Fitters slacken this nut to aim the cable outlet of a tightening spindle, then tighten it again, by hand first and with a key at the end. Measure down from the washer face that it bears on.

- The M6 spindle's tip lies 1 mm below the face; its thread runs on to 7 mm, followed by a relief.
- The washer has an 8.7 mm bore, 9.5 mm deep, and is 19 mm wide. It does not turn.
- Tightening torque 3 N m, which gives 2.5 kN of pull.
- The nut must clamp before its thread runs out on the spindle.
- It is touched often, in oil mist, and stays in view.
- 800 a year.

The spindle ends below the washer's face, so the thread has to go down to meet it. The nut therefore has an 8.5 mm sleeve, 6.5 mm long, that enters the washer's bore and engages 5.5 mm of the spindle's thread. The sleeve hangs in tension: 2,500 N over 28.5 mm² is 88 N/mm², within reach of 303 stainless, which also stands handling and oil without plating.

The thread continues 2 mm above the spindle's tip, so the nut clamps before it runs out. Above that is a hexagon socket for a 5 mm key, 3 mm deep, for the final 3 N m.

The head is 12 mm wide and 4 mm high, with twenty flutes milled round it for oily fingers. The rest is turned and tapped, and the socket is broached.

The model, in FreeCAD:

```python
"""Lock nut. z = 0 is the top of its head, and z runs up; the washer's face lies at z = -4."""

import FreeCAD as App
import Part
from FreeCAD import Vector
from math import cos, pi, sin

EDGE = 0.4  # lead-in on ends, shoulders and mouths
LOCK_M = 6
NUT_D, NUT_HEAD_T, NUT_SLEEVE_D, NUT_SLEEVE_L, NUT_KEY, NUT_KEY_DEPTH = 12, 4, 8.5, 6.5, 5, 3


def half(corners):
    """The half section between a profile and the axis."""
    points = [(0, corners[0][1])] + [(d / 2, z) for d, z in corners] + [(0, corners[-1][1])]
    points = [Vector(r, 0, z) for r, z in points]
    return Part.Face(Part.makePolygon(points + points[:1]))


NUT_L = NUT_HEAD_T + NUT_SLEEVE_L
NUT_OUTSIDE = [
    (NUT_D - 2 * EDGE, 0),
    (NUT_D, -EDGE),
    (NUT_D, -NUT_HEAD_T + EDGE),
    (NUT_D - 2 * EDGE, -NUT_HEAD_T),
    (NUT_SLEEVE_D, -NUT_HEAD_T),
    (NUT_SLEEVE_D, -NUT_L + EDGE),
    (NUT_SLEEVE_D - 2 * EDGE, -NUT_L),
]
NUT_FLUTES, NUT_FLUTE_D = 20, 1  # the straight knurl, as milled flutes

part = half(NUT_OUTSIDE).revolve(Vector(0, 0, 0), Vector(0, 0, 1), 360)
part = part.cut(Part.makeCylinder(LOCK_M / 2, NUT_L - NUT_KEY_DEPTH, Vector(0, 0, -NUT_L)))

key_r = (NUT_KEY / 2 + 0.03) / cos(pi / 6)  # to the hexagon's corners
key_points = [Vector(key_r * cos(k * pi / 3), key_r * sin(k * pi / 3), 0) for k in range(6)]
key = Part.Face(Part.makePolygon(key_points + key_points[:1])).extrude(Vector(0, 0, -NUT_KEY_DEPTH))
part = part.cut(key)

flute = Part.makeCylinder(NUT_FLUTE_D / 2, NUT_HEAD_T, Vector(NUT_D / 2 + 0.1, 0, -NUT_HEAD_T))
flutes = [flute.rotated(Vector(0, 0, 0), Vector(0, 0, 1), k * 360 / NUT_FLUTES) for k in range(NUT_FLUTES)]
part = part.cut(flutes)

result = part.removeSplitter()
Part.show(result)
```
